- Top of a bench heater's housing, with control panel and bay opening. Datum: housing centre on the bench, y rear, mm.
- Lower half: 174 x 280, arc seam R880, crest y 90, z 55.5, tongue 2.2 high set in 1.3, with a 25 mm break at the middle of the rear. Thread-forming 2.9 mm screws arrive at (±45, -121, 45) and (±70, 85, 69.5).
- Hot bay's frame: 107 x 160, R5, centre y 17.5, top z 85; its flange seals under a face at z 82.5. Feet screw up at (±67, -24.5, 68) and (±67, 59.5, 68), with thread-forming 2.2 mm screws.
- Panel: 14° slope, top edge y -78, z 68. In its plane: displays 22.5 x 14 and 30 x 14 at (-41.5, -13.2) and (-5, -13.2); lamps (-60.5, -6.5) and (-60.5, -20); keys (-41.5, -35) and (-5, -35); 7 mm encoder bush (52, -29.7).
- Control board 11.4 behind the face, fixed at (-60, -34), (-23, -34), (36, -34), (57, -7), (-25, -7).
- Overlay 150 x 52 x 0.175 over a pane 78 x 21 x 0.5.
- Probe-stand hole 8 x 9 deep at (67.5, 107), closed by a 12 mm rubber cap that sits at z 82.8.
- IP21; 5,000 a year.

The difficulty is a sloping panel full of openings on a part that should leave its mould without slides. I mould it in PC-ABS V0 with 2.5 mm walls and cut every opening along the vertical pull, not square to the panel.

Board bosses square to a 14° panel would be undercut. So for the board the panel has just low tapered pads and five vertical holes with countersunk seats, and 8 mm pillars are screwed on behind it. Overlay and pane lie in stepped recesses and cover those screw heads. The key openings are 20 mm across, so the overlay can bend. A 1.4 mm dam round the encoder's bush turns drips from the shaft.

A raised collar brings the deck up to z 85 round the bay and gives the frame's flange a level underside to seal on. The frame's screws go into cored bosses under the deck, away from the hot mouth. The probe-stand hole is a blind socket, so it lets no water in. A rebate takes the lower half's tongue with 0.2 mm of play.

The model, in FreeCAD:

```python
"""Upper shell."""

import math

import FreeCAD as App
import Part
from FreeCAD import Vector

WIDTH = 174
LENGTH = 280
HEIGHT = 85
WALL = 2.5
CORNER_R = 12
SEAM_Y, SEAM_TOP, SEAM_R, SEAM_GAP = 90, 55.5, 880, 0.4  # the seam is an arc with its crest at SEAM_Y
LAP_IN, LAP_H, LAP_PLAY, LAP_BREAK = 1.3, 2.2, 0.2, 24  # tongue of the lower shell; it stops where the upper shell is gated
UPPER_LEAN = (20.5, 17.5, 43.5)
BAND_LEAN = (1.5, 1.5, 1.5)
BAND_H = 3.2
PANEL_Y, PANEL_Z, PANEL_TILT = -78, 68, 14
BLEND_R, BLEND_ANGLE, DECK_R = 200, 6, 1050  # the panel runs into the arched deck
COLLAR_W, COLLAR_L, COLLAR_R, COLLAR_LEAN, BAY_Y = 124, 175, 9, 11, 17.5
CAP_AT = (67.5, 107)
CAP_RING = 16.5
CAP_Z = 82.8
SOCKET_D = 8
SOCKET_DEEP = 9
POSTS = [(s * x, y, z) for x, y, z in ((45, -121, 45), (70, 85, 69.5)) for s in (-1, 1)]  # where the shells are screwed together
PILOT = 2.4
BOSS_D = 6.2
SMALL_PILOT = 1.8
SMALL_BOSS = 4.6
PANEL = App.Placement(Vector(0, PANEL_Y, PANEL_Z), App.Rotation(Vector(1, 0, 0), PANEL_TILT))
OVERLAY_W, OVERLAY_H, OVERLAY_T, OVERLAY_TOP, OVERLAY_R = 150, 52, 0.175, -0.5, (4, 11)
PANE_AT, PANE_W, PANE_H, PANE_T, PANE_R = (-26, -13.5), 78, 21, 0.5, 2  # smoked pane stuck under the overlay's openings
DISPLAYS = {3: -41.5, 4: -5}
DISPLAY_Y = -13.2
DIGIT_PITCH = 7.5
DISPLAY_H = 14
LAMPS = [(-60.5, -6.5), (-60.5, -20)]
LAMP_HOLE = 3.4
KEYS = [(x, -35) for x in DISPLAYS.values()]
KEY_HOLE = 20
KNOB_AT = (52, -29.7)
BUSH_HOLE = 8.5
DAM_D = 12.4
DAM_H = 1.4
CONTROL_DROP = 11.4
CONTROL_SCREWS = {(-60, -34): 0, (-23, -34): 0, (36, -34): 0, (57, -7): 0, (-25, -7): PANE_T}  # place: depth of the panel's face under the overlay
PILLAR_HOLE, SUNK_HEAD, SUNK = 3.7, 5.5, 0.1  # the board hangs on pillars, screwed from under the overlay: no hole lies off the mould's pull
HEXAGON_STANDOFF_L = 8  # length
RIM_W = 107
RIM_L = 160
RIM_R = 5
RIM_PLAY = 0.3
LEG_X = 67
LEG_Z = 68
LEG_BOSSES = {-42: 6.5, 42: 12}


def tan(degrees):
    return math.tan(math.radians(degrees))


def sec(degrees):
    return 1 / math.cos(math.radians(degrees))


def seam_z(y):
    return SEAM_TOP - SEAM_R + math.sqrt(SEAM_R**2 - (y - SEAM_Y) ** 2)


def bay(x, y, z):
    return Vector(x, BAY_Y + y, z)


def on_panel(shape):
    return shape.transformed(PANEL.toMatrix())


def rounded(centre, width, length, r, low_r=None):
    """Wire of a level rectangle with round corners; low_r is for the two at its low y side."""
    low_r = low_r or r
    arcs = []
    for sx, sy, radius, start in ((1, 1, r, 0), (-1, 1, r, 90), (-1, -1, low_r, 180), (1, -1, low_r, 270)):
        middle = centre + Vector(sx * (width / 2 - radius), sy * (length / 2 - radius), 0)
        arcs.append(Part.makeCircle(radius, middle, Vector(0, 0, 1), start, start + 90))
    edges = []
    for before, arc in zip(arcs[-1:] + arcs[:-1], arcs):
        edges += [Part.makeLine(before.valueAt(before.LastParameter), arc.valueAt(arc.FirstParameter)), arc]
    return Part.Wire(edges)


def under_seam(lift):
    # drawn towards -x, which keeps the cylinder's closing line at its bottom
    return Part.makeCylinder(SEAM_R + lift, 2 * WIDTH, Vector(WIDTH, SEAM_Y, SEAM_TOP - SEAM_R), Vector(-1, 0, 0))


def under_deck(drop):
    def upright(slope):
        return Vector(0, -math.sin(math.radians(slope)), math.cos(math.radians(slope)))

    start = Vector(-WIDTH, PANEL_Y - 80, PANEL_Z - drop - 80 * tan(PANEL_TILT))
    at = Vector(-WIDTH, PANEL_Y, PANEL_Z - drop)
    edges = [Part.makeLine(start, at)]
    slope = PANEL_TILT
    for radius, angle in ((BLEND_R, BLEND_ANGLE), (DECK_R, 12)):
        centre = at - upright(slope) * radius
        middle = centre + upright(slope - angle / 2) * radius
        end = centre + upright(slope - angle) * radius
        edges.append(Part.Arc(at, middle, end).toShape())
        at, slope = end, slope - angle
    edges += Part.makePolygon([at, Vector(-WIDTH, at.y, 0), Vector(-WIDTH, start.y, 0), start]).Edges
    return Part.Face(Part.Wire(edges)).extrude(Vector(2 * WIDTH, 0, 0))


def walls(inset, leans, lift=0):
    """Four walls that lean inward from the housing's outline, lift above the seam."""
    side, front, rear = leans
    half = [(WIDTH / 2 - inset * sec(side) - h * tan(side), SEAM_TOP - 2 * SEAM_R - lift - h) for h in (-55, 40)]
    points = [Vector(x, SEAM_Y, z) for x, z in half + [(-x, z) for x, z in half[::-1]]]
    profile = Part.Face(Part.makePolygon(points + points[:1]))
    body = profile.revolve(Vector(0, SEAM_Y, SEAM_TOP - SEAM_R), Vector(1, 0, 0), 360)

    ends = [(1, rear, -50), (1, rear, 110), (-1, front, 110), (-1, front, -50)]
    points = [
        Vector(-WIDTH, s * (LENGTH / 2 - inset * sec(a) - (z - seam_z(s * LENGTH / 2) - lift) * tan(a)), z)
        for s, a, z in ends
    ]
    body = body.common(Part.Face(Part.makePolygon(points + points[:1])).extrude(Vector(2 * WIDTH, 0, 0)))
    corners = [e for e in body.Edges if not isinstance(e.Curve, (Part.Line, Part.Circle))]
    return body.makeFillet(CORNER_R - inset, corners)


def upper_body(inset):
    """The outside of the upper shell, or with inset = WALL its room; both run on below the seam."""
    body = walls(inset, UPPER_LEAN, BAND_H).common(under_deck(inset))
    if not inset:
        # round the deck, without the smooth lines that cross it
        rim = [
            e for e in body.Edges
            if e.BoundBox.ZMin > SEAM_TOP - 5 and (abs(e.CenterOfMass.x) > 1 or abs(e.CenterOfMass.y) > 100)
        ]
        body = body.makeFillet(1.5, rim)
    body = body.common(walls(inset, BAND_LEAN))

    top = HEIGHT - inset
    width, length, radius = COLLAR_W - 1.7 * inset, COLLAR_L - 1.7 * inset, COLLAR_R - 0.85 * inset
    grow = 25 * tan(COLLAR_LEAN)
    collar = Part.makeLoft([
        rounded(Vector(0, BAY_Y, top - 25), width + 2 * grow, length + 2 * grow, radius + grow),
        rounded(Vector(0, BAY_Y, top), width, length, radius),
    ], True, True)
    body = body.fuse(collar)

    edges = [e for e in body.Edges if all(abs(v.Z - top) < 0.01 for v in e.Vertexes)]
    if not inset:
        # where the collar stands on the deck
        edges += [
            e for e in body.Edges
            if all(v.Z < top - 1 for v in e.Vertexes)
            and abs(e.CenterOfMass.x) < COLLAR_W / 2 + 5
            and abs(e.CenterOfMass.y - BAY_Y) < COLLAR_L / 2 + 5
        ]
    return body.makeFillet(1, edges)


def lap_rebate():
    rebate = walls(LAP_IN - LAP_PLAY, BAND_LEAN).common(under_seam(LAP_H + SEAM_GAP))
    return rebate.cut(Part.makeBox(LAP_BREAK, 10, 20, Vector(-LAP_BREAK / 2, LENGTH / 2 - 5, SEAM_TOP - 10)))


def overlay_outline(grow, z):
    return rounded(
        Vector(0, OVERLAY_TOP - OVERLAY_H / 2, z),
        OVERLAY_W + 2 * grow, OVERLAY_H + 2 * grow, OVERLAY_R[0] + grow, OVERLAY_R[1] + grow,
    )


# round the cap
ring = Part.makeCone(CAP_RING / 2, CAP_RING / 2 - 0.3, WALL, Vector(0, 0, -WALL))
ring = ring.makeFillet(0.5, [e for e in ring.Edges if e.BoundBox.ZMin > -0.1])

shell = upper_body(0).cut(upper_body(WALL))
shell = shell.cut(under_seam(SEAM_GAP)).cut(lap_rebate())
opening = rounded(Vector(0, BAY_Y, HEIGHT), RIM_W + 2 * RIM_PLAY, RIM_L + 2 * RIM_PLAY, RIM_R + RIM_PLAY)
shell = shell.cut(Part.Face(opening).extrude(Vector(0, 0, -WALL)))

# beds of the overlay and the pane
overlay_bed = Part.makeLoft([
    overlay_outline(0.25, -OVERLAY_T),
    overlay_outline(0.25 + 0.6 * tan(20), -OVERLAY_T + 0.6),
], True, True)
shell = shell.cut(on_panel(overlay_bed))
pane_bed = Part.makeLoft([
    rounded(Vector(*PANE_AT, z - OVERLAY_T - PANE_T), PANE_W + 0.6 + 2 * grow, PANE_H + 0.6 + 2 * grow, PANE_R + 0.3 + grow)
    for z, grow in ((0, 0), (2 * PANE_T, 2 * PANE_T * tan(20)))
], True, True)
shell = shell.cut(on_panel(pane_bed))

# dam round the knob's bush, and the control board's screws
bosses = [on_panel(Part.makeCone(DAM_D / 2, DAM_D / 2 - DAM_H * tan(18), DAM_H, Vector(*KNOB_AT, -OVERLAY_T)))]
heads = []
holes = []
for at, deep in CONTROL_SCREWS.items():
    bosses.append(on_panel(Part.makeCone(3.4, 3.4 + tan(20), 1, Vector(*at, HEXAGON_STANDOFF_L - CONTROL_DROP))))
    heads.append(on_panel(Part.makeCone(
        SUNK_HEAD / 2 + SUNK - 1.5, SUNK_HEAD / 2 + SUNK, 1.5, Vector(*at, -OVERLAY_T - deep - 1.5))))
    middle = PANEL.multVec(Vector(*at, -WALL))
    holes.append(Part.makeCylinder(PILLAR_HOLE / 2, 2 * WALL, middle - Vector(0, 0, WALL)))
shell = shell.fuse(bosses).cut(heads).cut(holes)

# openings for displays, lamps, keys and knob, along the mould's pull
outlines = [
    rounded(Vector(x, DISPLAY_Y, -WALL / 2), digits * DIGIT_PITCH + 1, DISPLAY_H + 1.6, 0.5)
    for digits, x in DISPLAYS.items()
]
for places, d in ((LAMPS, LAMP_HOLE + 1), (KEYS, KEY_HOLE), ([KNOB_AT], BUSH_HOLE)):
    outlines += [Part.Wire(Part.makeCircle(d / 2, Vector(*at, -WALL / 2))) for at in places]
pull = Vector(0, 0, WALL + 0.5)
windows = []
for outline in outlines:
    window = Part.Face(on_panel(outline))
    windows.append(window.extrude(pull).fuse(window.extrude(pull * -1)).removeSplitter())
shell = shell.cut(windows)

cap = Vector(*CAP_AT, CAP_Z)
socket_h = SOCKET_DEEP + 1.8
socket = Part.makeCone(SOCKET_D / 2 + 1.5, SOCKET_D / 2 + 1.8, socket_h, cap - Vector(0, 0, socket_h))
bosses = [ring.translated(cap).fuse(socket).removeSplitter()]
cores = [Part.makeCylinder(SOCKET_D / 2, SOCKET_DEEP, cap - Vector(0, 0, SOCKET_DEEP))]
for post in POSTS:
    bosses.append(Part.makeCone(BOSS_D / 2 - 0.2, BOSS_D / 2, 11, Vector(*post)))
    cores.append(Part.makeCone(PILOT / 2, PILOT / 2 - 0.08, 9, Vector(*post)))
for y, high in LEG_BOSSES.items():  # for the rim, cored down to the wall
    for x in (-LEG_X, LEG_X):
        bosses.append(Part.makeCone(SMALL_BOSS / 2, SMALL_BOSS / 2 + high * tan(1), high, bay(x, y, LEG_Z)))
        cores.append(Part.makeCone(SMALL_PILOT / 2, SMALL_PILOT / 2 - high * tan(0.5), high - 0.8, bay(x, y, LEG_Z)))
shell = shell.fuse(bosses).cut(cores)

result = shell
Part.show(result)
```
